This small gear takes the power from a drone's motor to its rotor gear. Heights are from the motor's front face, in mm.

- Motor shaft: 1 mm, knurled, 5 long; up to 1.1 mN·m, 32,000 rpm in hover and 53,000 free.
- Rotor gear: acetal, 70 teeth, module 0.3, 20° pressure angle, profile shift −0.3; its teeth stand at 2.9 to 4.9. Axes 12.15 apart.
- Assembly: pressed on the shaft first, then pushed up with the motor through a 5 mm hole, whose edge ends at 1.0, into mesh with the rotor gear.
- It runs dry, and 800,000 are needed a year.

The axes fix the tooth count: 2 × 12.15 / 0.3 − 70 = 11. So few teeth would be badly undercut, so the profile is shifted by +0.3. That balances the wheel's −0.3 and keeps the centre distance.

PA6 runs dry against acetal more kindly than acetal on itself, and moulding forms the teeth at once. The load is small: 1.1 mN·m at 1.65 mm is 0.67 N.

The teeth are 2.7 mm long and span the wheel's 2 mm. Their upper ends are bevelled by 0.3 mm to find the mesh from below.

A plain collar under them, 4.2 mm across and 1 mm high, passes the hole, takes the gate away from the teeth, and lengthens the grip on the shaft to about 3.5 mm. The bore is 0.95 mm, a press fit on the knurl.

CAD program (build123d, mm):

```python
"""Pinion. It is pressed on the knurl of the motor's shaft, whose motor has its front face at z = 26.9"""

import math
from build123d import *

FINE_DRAFT = math.tan(math.radians(0.6))  # the default of pin(); nothing on this part is drafted
MODULE = 0.3
PINION_TEETH = 11
SHIFT, BACKLASH = 0.3, 0.08
PINION_BOTTOM, PINION_TOP, PINION_COLLAR, PINION_BORE = 28.2, 31.9, 4.2, 0.95
TOOTH_LEAD_IN = 0.3


def turned(*profile, at=(0, 0)):
    """An upright round body from the points (radius, z) of its side."""
    with BuildPart() as body:
        with BuildSketch(Plane.XZ):
            with BuildLine():
                Polyline((0, profile[0][1]), *profile, (0, profile[-1][1]), close=True)
            make_face()
        revolve(axis=Axis.Z)
    return Pos(*at) * body.solid()


def pin(d, z0, z1, at=(0, 0), slope=FINE_DRAFT):
    """A round boss or bore, d across at z0 and narrowing toward z1."""
    return turned((d / 2, z0), (d / 2 - slope * abs(z1 - z0), z1), at=at)


def rod(d, z0, z1, at=(0, 0)):
    """A plain cylinder: a rod, or a hole where it is taken away."""
    return pin(d, z0, z1, at, 0)


def polar(radius, degrees, centre=0):
    return (centre + radius * math.cos(math.radians(degrees)), radius * math.sin(math.radians(degrees)))


def teeth(count, shift, addendum=1.0):
    """The outline of an involute spur gear of 20 degrees, with a tooth on +x."""
    pressure, pitch = math.radians(20), MODULE * count / 2
    base, tip, root = pitch * math.cos(pressure), pitch + MODULE * (addendum + shift), pitch - MODULE * (1.25 - shift)
    involute = lambda angle: math.tan(angle) - angle
    thickness = MODULE * (math.pi / 2 + 2 * shift * math.tan(pressure)) - BACKLASH / 2
    half = lambda r: math.degrees(thickness / (2 * pitch) + involute(pressure) - involute(math.acos(min(base / r, 1))))
    radii = [max(base, root) + (tip - max(base, root)) * k / 3 for k in range(4)]
    edges = []
    for middle in (360 * k / count for k in range(count)):
        rising, falling = ([polar(r, middle + side * half(r)) for r in radii] for side in (-1, 1))
        start, end = polar(root, middle - half(root)), polar(root, middle + half(root))
        if base > root:
            edges += [Edge.make_line(start, rising[0]), Edge.make_line(falling[0], end)]
        edges += [Edge.make_spline(rising), Edge.make_line(rising[-1], falling[-1]), Edge.make_spline(falling), Edge.make_line(end, polar(root, middle + 360 / count - half(root)))]
    return Face(Wire(edges))


r, tip = PINION_BORE / 2, MODULE * (PINION_TEETH / 2 + 0.8 + SHIFT)
with BuildPart() as pinion:
    with BuildSketch(Plane.XY.offset(PINION_BOTTOM + 1)):
        add(teeth(PINION_TEETH, SHIFT, 0.8))
    extrude(amount=PINION_TOP - PINION_BOTTOM - 1)
    add(turned((tip + 1, PINION_BOTTOM), (tip + 1, PINION_TOP - TOOTH_LEAD_IN - 1), (tip - TOOTH_LEAD_IN, PINION_TOP)), mode=Mode.INTERSECT)  # leads it into the mesh
    add(rod(PINION_COLLAR, PINION_BOTTOM, PINION_BOTTOM + 1))
    add(turned((r + 0.2, PINION_BOTTOM), (r, PINION_BOTTOM + 0.2), (r, PINION_TOP)), mode=Mode.SUBTRACT)

result = pinion.part
```
